Two arms hinge a heavy vacuum lid to its chamber. Take the hinge axis as datum, with x pointing away from the lid and z up, lid shut.

The lid's top face is at z = 17.5 mm and its edge at x = −40 mm. It offers two M12 threads at x = −90 and −57 mm, on the arm's centre plane. A 20 mm hinge pin is pressed into the arm and turns in a fixed lug beside it, whose face is 23.2 mm from that plane. The lug's bush has a flange, 32 mm across, that stands 3 mm out of that face towards the arm.

The lid opens 50 degrees. There a 12 mm plunger in the lug must enter the arm, 60 mm from the axis; with the lid shut, that point on the arm lies 105 degrees round from +x towards +z.

Worst case: the lifting actuator is removed and one plunger holds the whole lid, 520 N m about the axis. Clean-room air. 24 a year.

The plunger case sets the section. All 520 N m passes through the foot where it leaves the lid's edge. A foot 25 mm high and 40 mm wide gives 520,000 / (40 x 25² / 6) = 125 MPa. Stainless 304 yields at about 205 MPa, so the factor is 1.6, and it needs no paint in the clean room.

The arm is one profile milled from plate: a foot lying on the lid, an eye that hangs past the lid's edge down to the axis, and a horn above it for the plunger. The corners have 8.5 mm radii, which also eases the inner corner between foot and horn.

The 20 mm seat is reamed for the pressed pin. The plunger's hole is 12.5 mm, so the pin enters although the lid stops a little high or low. Two 13.5 mm holes take the M12 screws. At 40 mm wide the arm stays 3.2 mm clear of the lug and 0.2 mm clear of its bush's flange, so it can't be made wider. It is passivated after milling.

The part in FreeCAD (millimetres):

```python
"""Lid hinge arm."""

import math
import FreeCAD as App
import Part
from FreeCAD import Vector

TOP_PLATE = 35
LID_SWING = 50
ARM_SCREW_XS = (-90, -57)
LOCK_PIN_R = 60
LOCK_PIN_ANGLE = 55


def polar(radius, angle):
    return radius * math.cos(math.radians(angle)), radius * math.sin(math.radians(angle))


seat = TOP_PLATE / 2
outline = [(-110, seat), (-22, seat), (-22, -22), (22, -22), (22, 22), (2, 78), (-38, 78), (-38, seat + 25), (-110, seat + 25)]
points = [Vector(x, -20, z) for x, z in outline]
part = Part.Face(Part.makePolygon(points + points[:1])).extrude(Vector(0, 40, 0))
part = part.makeFillet(8.5, [e for e in part.Edges if e.BoundBox.YLength > 39])

# The drills run 1 mm past the faces at both ends
pin_x, pin_z = polar(LOCK_PIN_R, LOCK_PIN_ANGLE + LID_SWING)
drills = [
    Part.makeCylinder(20 / 2, 42, Vector(0, -21, 0), Vector(0, 1, 0)),
    Part.makeCylinder(12.5 / 2, 42, Vector(pin_x, -21, pin_z), Vector(0, 1, 0)),
]
drills += [Part.makeCylinder(13.5 / 2, 27, Vector(x, 0, seat - 1)) for x in ARM_SCREW_XS]

result = part.cut(drills)
Part.show(result)
```
